Design the second stage of a servo's gear train: it takes the motor's drive and passes it on, turning loose on a fixed 1.2 mm pin. Heights are in mm from the seat on which it rests.

- Driver: 8 teeth, module 0.3, shift +0.5, tips 1.4 modules high, axis 6.45 away, height -0.65 to 1.15.
- Driven wheel: 44 teeth, module 0.25, shift -0.3, tips 0.9 module high, axis 7 away on the opposite side, height 1.1 to 2.3. A fixed boss of 2.8 diameter stands on that axis below the wheel.
- Another gear rests above, from 2.55.

Pressure angle is 20 degrees throughout. The driver brings 2.2 mN m at stall and turns at up to 22,000 rpm. Everything is greased, and nothing is shimmed at assembly. Make it for 100,000 servos a year, one in each.

Both tooth counts follow from the centres: 2 x 6.45 / 0.3 - 8 = 35 for the wheel, and 2 x 7 / 0.25 - 44 = 12 for the pinion.

The wheel is 10.86 mm across, which passes the neighbouring boss by 0.17 mm. It is 0.9 mm thick, because the next wheel sweeps over it from 1.1 mm. The pinion must then start directly on the wheel's face, with no gap for a hob to run out. Metal injection moulding forms both in one piece and keeps them in line.

Stall torque here is about 2.2 x 4.375 x 0.9 = 8.7 mN m, or 5.8 N on the pinion's teeth. Case-hardened 16MnCr5 resists wear on these small flanks.

The bore is 1.25 mm, 0.05 mm over the pin, with a countersink at its foot. The whole gear is 2.45 mm high, so 0.1 mm of end play remains without shims.

The part in CadQuery (millimetres):

```python
"""First gear."""

from math import acos, cos, degrees, pi, radians, sin, tan
import cadquery as cq

MESHES = [(0.3, 8, 35), (0.25, 12, 44), (0.25, 12, 44), (0.35, 9, 31)]
TEETH = [(0.5, 1.4, 0.6), (0.3, 1.35, 0.9), (0.3, 1.35, 0.9), (0.45, 1.4, 0.65)]
PRESSURE_ANGLE, BACKLASH, TIP_CLEARANCE = 20, 0.03, 0.2
ROOT_ROUND = 0.8  # the height of a root's arc, in half widths of its gap
WHEEL_FOOT, WHEEL_FACE = (20.3, 21.4, 22.85, 24.9), (0.9, 1.2, 1.8, 2.6)  # first, second, third and output gear
END_PLAY = 0.1
RUN_PLAY = 0.05
PIN_D = 1.2


def polar(r, angle):
    return r * cos(radians(angle)), r * sin(radians(angle))


def gear_plan(module, teeth, shift, addendum, dedendum):
    """Involute teeth with round roots, the first on +X."""
    alpha, pitch_r = radians(PRESSURE_ANGLE), module * teeth / 2
    base_r, tip_r, root_r = pitch_r * cos(alpha), pitch_r + module * addendum, pitch_r - module * dedendum

    def half_tooth(r):
        roll = acos(min(base_r / r, 1))
        return degrees((pi / 2 + 2 * shift * tan(alpha) - BACKLASH / module / 2) / teeth + tan(alpha) - alpha - tan(roll) + roll)

    foot_r = root_r * (1 + ROOT_ROUND * radians(180 / teeth - half_tooth(root_r)))
    start_r = max(base_r, foot_r)
    middle_r = (start_r + tip_r) / 2
    foot, middle, tip = half_tooth(start_r), half_tooth(middle_r), half_tooth(tip_r)
    step = 360 / teeth

    plan = cq.Workplane("XY").moveTo(*polar(foot_r, -foot))
    for k in range(teeth):
        a = k * step
        if foot_r < start_r:
            plan = plan.lineTo(*polar(start_r, a - foot))
        plan = (
            plan.threePointArc(polar(middle_r, a - middle), polar(tip_r, a - tip))
            .lineTo(*polar(tip_r, a + tip))
            .threePointArc(polar(middle_r, a + middle), polar(start_r, a + foot))
        )
        if foot_r < start_r:
            plan = plan.lineTo(*polar(foot_r, a + foot))
        plan = plan.threePointArc(polar(root_r, a + step / 2), polar(foot_r, a + step - foot))
    return plan.close()


def pinion_plan(mesh):
    (module, teeth, _), (shift, addendum, mating) = MESHES[mesh], TEETH[mesh]
    return gear_plan(module, teeth, shift, addendum, mating + TIP_CLEARANCE)


def wheel_plan(mesh):
    (module, _, teeth), (shift, mating, addendum) = MESHES[mesh], TEETH[mesh]
    return gear_plan(module, teeth, -shift, addendum, mating + TIP_CLEARANCE)


stage = 0
top = WHEEL_FOOT[2]
shaft_d = PIN_D

wheel = wheel_plan(stage).extrude(WHEEL_FACE[stage])
pinion = pinion_plan(stage + 1).extrude(top - END_PLAY - WHEEL_FOOT[stage])

result = (
    wheel.union(pinion)
    .faces("<Z")
    .workplane(origin=(0, 0, 0))
    .cskHole(shaft_d + RUN_PLAY, shaft_d + 2 * 0.15, 90)
)
```
